At the front of a robot's wrist, a crossed roller bearing needs holding in and the gap round the turning tool flange needs sealing. Please do both with one part.

The datum is the wrist's front face; count forward. The wrist is 59 mm across with a 54 mm bore. In that bore a housing ends at -4.5, and the bearing's outer ring, 41 mm across, stands out of it to -2.5. Four M2.5 threads lie deep in the wrist on a 48.6 mm circle, and the housing has clearance holes for them. The flange's neck is 35 mm across and takes a 35 × 42 × 4 mm lip seal. From 4.1 mm on, the flange is 40 mm across; its face is at 12. Loads reach 120 N on the flange. The wrist sees dust and coolant mist, and a zero mark must be visible from outside, in line with one of the four threads, where the wrist and the flange have theirs. One per arm, 1,000 arms a year.

To clamp the bearing for certain, the ring must touch nothing else. Its lip, 2.3 mm thick, presses on the bearing's outer ring, while the rim stays 0.2 mm off the wrist and the spigot 0.3 mm off the housing. All the force of the four M2.5 screws then passes through the bearing. At 0.8 N m each gives about 0.8 / (0.2 × 0.0025) = 1,600 N, far above the 120 N load. Sealant fills the gap at the wrist.

In front of the lip a 42 mm bore holds the seal. It runs on past it round the 40 mm flange, and the 1 mm gap there shields the lip from direct splashes.

The screw heads sit in 5 mm counterbores, 3.2 mm deep, which leave 0.8 mm to the seal's bore. The rim is 59 mm across, flush with the wrist, and carries the zero mark.

The ring is turned from 6061-T6, drilled, and anodised black against corrosion.

The model, in CadQuery:

```python
"""J6 ring. z runs forward, and the wrist's front face lies at z = 66."""

import cadquery as cq

PLAY = 0.04
CLEAR = {2: 2.4, 2.5: 2.9, 3: 3.4, 4: 4.5, 5: 5.5, 10: 12}
COUNTERBORE = {2: 4.2, 2.5: 5, 4: 8}
FINE_MARK = (1.5, 0.6)
ROLLER_BEARING_OD = 41
J6_SEAL_OD = 42
WRIST_D = 59
WRIST_FRONT = 66
J6_D = 54
J6_PCD = 48.6
RING_T = 6
ROLLER_TOP, J6_TOP, RING_LIP, RING_GAP = WRIST_FRONT - 2.5, WRIST_FRONT - 4.5, 2.3, 0.2  # the ring's lip clamps the bearing and, through it, the housing; the ring stays clear of the wrist

RING_TOP = WRIST_FRONT + RING_T
ROLLER_LAND = 36.5
RING_SINK = 3.2
SEAL_Z = ROLLER_TOP + RING_LIP
LEAD = 0.3  # lead-in chamfers

bottom = J6_TOP + 0.3
shoulder = WRIST_FRONT + RING_GAP
spigot_r = (J6_D - 0.2) / 2
flange_r = WRIST_D / 2
roller_r = (ROLLER_BEARING_OD + PLAY / 2) / 2
land_r = ROLLER_LAND / 2
seal_r = J6_SEAL_OD / 2

half_section = [
    # outside, upwards
    (spigot_r - LEAD, bottom),
    (spigot_r, bottom + LEAD),
    (spigot_r, shoulder),
    (flange_r - LEAD, shoulder),
    (flange_r, shoulder + LEAD),
    (flange_r, RING_TOP - LEAD),
    (flange_r - LEAD, RING_TOP),
    # bore, downwards
    (seal_r + LEAD, RING_TOP),
    (seal_r, RING_TOP - LEAD),
    (seal_r, SEAL_Z),
    (land_r + LEAD, SEAL_Z),
    (land_r, SEAL_Z - LEAD),
    (land_r, ROLLER_TOP + LEAD),
    (land_r + LEAD, ROLLER_TOP),
    (roller_r, ROLLER_TOP),
    (roller_r, bottom + LEAD),
    (roller_r + LEAD, bottom),
]

retainer = (
    cq.Workplane("XZ")
    .polyline(half_section)
    .close()
    .revolve(360, (0, 0, 0), (0, 1, 0))
)

# screw holes
retainer = (
    retainer.faces(">Z")
    .workplane(origin=(0, 0, RING_TOP))
    .polarArray(J6_PCD / 2, 0, 360, 4)
    .cboreHole(CLEAR[2.5], COUNTERBORE[2.5], RING_SINK)
)

# alignment mark in the rim
retainer = (
    retainer.faces(">Z")
    .workplane(origin=(0, 0, RING_TOP))
    .moveTo(0, FINE_MARK[1] - (WRIST_D + FINE_MARK[0]) / 2)
    .circle(FINE_MARK[0] / 2)
    .cutBlind(-RING_T)
)

result = retainer
```
